At each end of a drone's equipment bay, a ledge on the frame carries one end of a rubber-mounted tray.
- The frame's face is flat and upright. It has two M6 threads, 60 mm each side of centre, 152 mm below the fuselage axis.
- Four rubber buffers stand on the ledge, each 40 mm across with an M8 thread in its underside. Their centres are 42 mm from the frame's face, at 35 and 85 mm each side of centre. Their undersides are 136 mm below the axis.
- At 9 g the more heavily loaded ledge takes 1.7 kN downward; the launch adds 0.75 kN along the fuselage.
- The bay is dry, apart from condensation.
- Two per aircraft, so 80 a year.

One milled angle does this: an upright against the frame, and a shelf under the four buffers. I mill it from 6061-T6 bar, with the upright 10 mm thick, the shelf 4 mm, and a 4 mm radius between them. It weighs 0.29 kg.

The shelf reaches 65 mm from the frame, 3 mm past the buffers, and is 220 mm wide, so each buffer stands on metal all over. The load acts 32 mm from the shelf's root. 1.7 kN x 32 mm on a 220 x 4 mm section gives about 93 MPa, against a yield near 275.

That is true only if the whole width bends evenly, and only two screws, 120 mm apart, hold it. So the upright is thick: it hardly twists between them, and holds the shelf's root straight. Spread at 45 degrees from a 10 mm head to the lower edge, each screw's pull works on about 34 mm of the upright. The load acts 37 mm from the upright's middle, which makes 31 N m a screw: on 34 x 10 mm, less the hole, about 70 MPa. An angle folded from 4 mm 5052-H32 would be simpler, but it would reach about 465 MPa there, against a yield near 190.

The two screws must be M6 x 16: 10 mm pass the upright, and 6 mm stand in the frame's thread. I ask them of the designer who lists the aircraft's screws, since the M6 x 10 that suits a 4 mm upright doesn't reach that thread.

The upright is 28 mm high with the shelf, and its two 6.6 mm holes lie 12 mm above its lower edge. That edge presses on the frame while the screws pull, at about 3 kN each. Four 9 mm holes take the buffers' screws from below.

The model, in CadQuery:

```python
"""Tray ledge."""

import cadquery as cq

TRAY_Z = -100
TRAY_T = 6
SHELF_T = 4
UPRIGHT_T = 10  # only two screws hold it, so it has to be stiff
ROOT_R, CORNER_R = 4, 5  # between upright and shelf, and at the outer corners
BUFFER_D, BUFFER_H, BUFFER_Y, BUFFER_IN, LEDGE_W, LEDGE_BOLTS = 40, 30, (35, 85), 42, 220, [(-60, -152), (60, -152)]
BUFFER_THREAD = 8
LEDGE_H = 28
LEDGE_LIP = 3
CLEAR = {3: 3.4, 4: 4.5, 5: 5.5, 6: 6.6, 8: 9, 10: 11, 12: 13, 16: 17.5}

LEDGE_Z = TRAY_Z - TRAY_T - BUFFER_H
BUFFER_SEATS = [(BUFFER_IN, s * y) for y in BUFFER_Y for s in (1, -1)]


REACH, FOOT_Z, ROOT = BUFFER_IN + BUFFER_D / 2 + LEDGE_LIP, LEDGE_Z - LEDGE_H, (UPRIGHT_T, LEDGE_Z - SHELF_T)

ledge = (
    cq.Workplane("XZ")
    .polyline([(0, LEDGE_Z), (0, FOOT_Z), (UPRIGHT_T, FOOT_Z), ROOT, (REACH, LEDGE_Z - SHELF_T), (REACH, LEDGE_Z)])
    .close()
    .extrude(LEDGE_W / 2, both=True)
    .edges(cq.selectors.NearestToPointSelector((ROOT[0], 0, ROOT[1])))
    .fillet(ROOT_R)
    .edges("|Z and >X")
    .fillet(CORNER_R)
    .edges("|X and <Z")
    .fillet(CORNER_R)
)
ledge = (
    ledge.copyWorkplane(cq.Workplane("YZ", origin=(UPRIGHT_T, 0, 0)))
    .pushPoints(LEDGE_BOLTS)
    .hole(CLEAR[6], 2 * UPRIGHT_T)
    .copyWorkplane(cq.Workplane("XY", origin=(0, 0, LEDGE_Z)))
    .pushPoints(BUFFER_SEATS)
    .hole(CLEAR[BUFFER_THREAD], 2 * UPRIGHT_T)
)

result = ledge
```
